- Moves the slide holder sideways across a microscope stage: 68 mm right, 8 mm left.
- Coordinates, mm: x back and y left from the optical axis, z from the bench, carriage at zero.
- Runs in a T-slot through the stage plate, open at y ±70: wide part x 54.1 to 72.4, z 173.45 to 177.05; neck x 56.95 to 69.05, up to z 181.5.
- Pinion: 28 teeth, module 0.5, axis x 48, y -60, z 173.6 to 176.9. It pushes with 14 N when forced.
- Three ball plungers press from behind at y -56, -36 and -16.
- An M3 stop screw stands up at x 59.5, y -21, to z 175.65.
- The holder lies on it at z 181.7, under two M3 thumbscrews at x 65, y -4 and 49.
- An M3 x 6 pan-head screw goes into its right end at x 62.5, z 178.
- Wiped with ethanol; 3,000 needed yearly.

The slot dictates an upside-down T: a foot 17.5 x 3.5 mm and a neck 12 mm wide, rising to z 181.7 so that the holder clears the stage by 0.2. That is an extrusion in 6063-T6, milled on its running faces and hard anodised.

A separate rack would need screws in a 3.5 mm foot, so I mill the teeth into the foot's front edge. The pinion meets the carriage from y -68 to y 8 over the travel; 53 gaps cover -69.4 to 12.3. The bar is 128 mm long, from y -70 to 58, which keeps all three plungers on the foot at both ends. As drawn, the rightmost gap breaks through the end face and leaves a fin 0.4 mm thick at its root and sharp at its tip, which can bend into the gap or cut a finger. Before the part is made, that fin must be milled off down to the tooth roots at x 55.63, from y -70 to -69.4; the pinion never bears on it.

A groove in the underside, 3.2 mm wide and 2.5 deep, runs over the stop screw, and its ends limit the travel to 76 mm. The thumbscrew threads go right through, 8.2 mm. There is one more M3 hole in the right end.

The part in CadQuery (millimetres):

```python
"""X carriage."""

from math import pi, radians, tan
import cadquery as cq

COARSE = {2: 0.4, 2.5: 0.45, 3: 0.5, 4: 0.7, 5: 0.8, 6: 1}  # ISO metric pitches
MODULE, PRESSURE = 0.5, radians(20)  # all gears and racks

STAGE_TOP = 181.5
X_RANGE = (-68, 8)
DRIVE, DRIVE_TEETH = (48, -60), 28
DRIVE_R = MODULE * DRIVE_TEETH / 2
X_NECK, X_FOOT, X_Z, X_ENDS, X_GAPS = (57, 69), (DRIVE[0] + DRIVE_R - MODULE, 72), (173.5, 177), (-70, 58), (-6, 46)
HOLDER_Z = STAGE_TOP + 0.2
X_SECTION = [(X_FOOT[0], X_Z[0]), (X_FOOT[1], X_Z[0]), (X_FOOT[1], X_Z[1]), (X_NECK[1], X_Z[1]), (X_NECK[1], HOLDER_Z), (X_NECK[0], HOLDER_Z), (X_NECK[0], X_Z[1]), (X_FOOT[0], X_Z[1])]
X_STOP = (59.5, -21)
STOP_W, STOP_DEPTH = 3.2, 2.5
X_STOP_SLOT = [X_STOP[1] - t + s * 0.1 for t, s in zip(X_RANGE, (-1, 1))]
THUMB_HOLES = [(65, y) for y in (-4, 49)]
CARRIAGE_END = (62.5, X_ENDS[0], 178)


def rack_gaps(first, last):
    """Tooth gaps along y, numbered from the drive's axis on the pitch line; the teeth point along -x."""
    half = lambda z: pi * MODULE / 4 + 0.025 + z * tan(PRESSURE)
    low, high = -1.25 * MODULE, 1.2 * MODULE
    gap = (
        cq.Workplane("XY", origin=(0, 0, X_Z[0]))
        .polyline([(-low, -half(low)), (-low, half(low)), (-high, half(high)), (-high, -half(high))])
        .close()
        .extrude(X_Z[1] - X_Z[0])
        .val()
    )
    places = [(DRIVE[0] + DRIVE_R, DRIVE[1] + k * pi * MODULE) for k in range(first, last + 1)]
    return cq.Workplane("XY").pushPoints(places).eachpoint(lambda loc: gap.moved(loc))


carriage = (
    cq.Workplane("XZ", origin=(0, X_ENDS[1], 0))
    .polyline(X_SECTION)
    .close()
    .extrude(X_ENDS[1] - X_ENDS[0])
)

stop_slot = (
    cq.Workplane("XY", origin=(X_STOP[0], sum(X_STOP_SLOT) / 2, X_Z[0]))
    .slot2D(X_STOP_SLOT[0] - X_STOP_SLOT[1] + STOP_W, STOP_W, 90)
    .extrude(STOP_DEPTH)
)

thumb_holes = (
    cq.Workplane("XY", origin=(0, 0, X_Z[0] - 1))
    .pushPoints(THUMB_HOLES)
    .circle(3 / 2)
    .extrude(HOLDER_Z - X_Z[0] + 2)
)

# a blind tapped hole ends in the drill's point
core, depth = 3 - COARSE[3], 7
deep = depth + 2 * COARSE[3]
end_hole = (
    cq.Workplane("XY", origin=CARRIAGE_END)
    .polyline([(0, -1), (3 / 2, -1), (3 / 2, depth), (core / 2, depth), (core / 2, deep), (0, deep + 0.3 * core)])
    .close()
    .revolve(360, (0, 0, 0), (0, 1, 0))
)

result = carriage.cut(stop_slot).cut(thumb_holes).cut(end_hole).cut(rack_gaps(*X_GAPS))
```
